After each pulse a solenoid's steel plunger must let go of its steel core at once, although some magnetism remains and only a light return spring, 13 N at the closed end, pushes it off; this part lies between the two faces and makes that possible. Both faces are 20 mm across and meet inside a guide bore of 20.3, the core has an M4 tapped hole in its centre, and the spring, 6 mm outside and 4.8 inside, stands on the part and presses it to the core at all times. The plunger's stroke averages about 0.75 m/s, the core's length can be matched to whatever thickness is chosen, and 10,000 are needed a year.

Steel resting on steel would keep its flux and stick. A non-magnetic layer breaks the path, so the part is a plain brass washer, stamped from 0.5 mm C260 sheet and tumbled to remove burrs that would hold it off the core.

It is 19.8 mm across. That covers almost the whole face, so the blow is spread, and still leaves 0.25 on each side in the guide bore. The hole is only 3 mm. The spring's coil, between 4.8 and 6 mm, therefore stands on solid brass.

The spring already holds the washer against the core, so it needs no glue or rivet. The gap costs some pull at the end of the stroke. Whether 0.5 mm releases fast enough with a 13 N spring has to be tested.

The part in CadQuery (millimetres):

```python
"""Residual shim. Keeps a gap at the core stop, so that the plunger lets go quickly; the return spring holds it in place."""

import cadquery as cq

PLUNGER_DIA = 20
SHIM = (3, PLUNGER_DIA - 0.2, 0.5)  # bore, outside, thickness


def washer(bore, outside, thick):
    return cq.Workplane("XY").circle(outside / 2).circle(bore / 2).extrude(thick)


result = washer(*SHIM)
```
